- Closes the middle of a rail car's long side, and keeps hands and feet away from the mechanism behind it.
- Datum: the middle of the side, at half the posts' height.
- Posts, 50.8 wide and 427.6 high, stand at ±180 and ±546. Each has M6 threads 13 either side of its middle, at heights 0 and ±196.
- The next skirts begin on the middle of the outer posts.
- Behind it is an actuator that must be reached by hand when the power fails, so one person has to be able to take the skirt off.
- Load: knees and trolleys. It carries nothing.
- 24 a year, for an indoor hall.

It is a flat cover that one person must lift away, so I keep it a plain sheet: 1091 x 426 mm, 2.28 thick, 8.3 kg. Each end stops 0.5 mm short of the outer post's middle, which leaves a 1 mm joint to the next skirt. The height leaves 0.8 mm free at top and bottom.

Four columns of screws use the posts' existing threads, at ±193 and ±533. Each has a screw near the top and one near the bottom. The end columns have a third at half height, because a free edge there could spring out and catch a trouser leg. That makes ten screws to undo.

The holes are 7 mm for M6, which takes up the welded posts' errors. The corners are rounded to 2 mm. Laser cutting gives outline and holes in one go, and paint finishes it. The posts back the sheet, so it needs no folds.

The part in FreeCAD (millimetres):

```python
"""Middle skirt."""

import FreeCAD as App
import Part
from FreeCAD import Vector

SKIRT_T = 2.28
POST_HOLE = 13
SKIRT_H, SKIRT_SCREW, SKIRT_GAP = 426, 196, 0.5
SIDE_POSTS = [180, 546, 900, 1520]


def skirt_holes(columns):
    return [(y, s * SKIRT_SCREW) for y in columns for s in (-1, 1)] + [(columns[0], 0), (columns[-1], 0)]


start, end = SKIRT_GAP - SIDE_POSTS[1], SIDE_POSTS[1] - SKIRT_GAP
columns = [POST_HOLE - SIDE_POSTS[1], -SIDE_POSTS[0] - POST_HOLE, SIDE_POSTS[0] + POST_HOLE, SIDE_POSTS[1] - POST_HOLE]

sheet = Part.makeBox(end - start, SKIRT_H, SKIRT_T, Vector(start, -SKIRT_H / 2, -SKIRT_T / 2))
corners = [e for e in sheet.Edges if e.BoundBox.ZLength > SKIRT_T / 2]
sheet = sheet.makeFillet(2, corners)

holes = [Part.makeCylinder(3.5, SKIRT_T + 2, Vector(x, y, -SKIRT_T / 2 - 1)) for x, y in skirt_holes(columns)]

result = sheet.cut(holes)
Part.show(result)
```
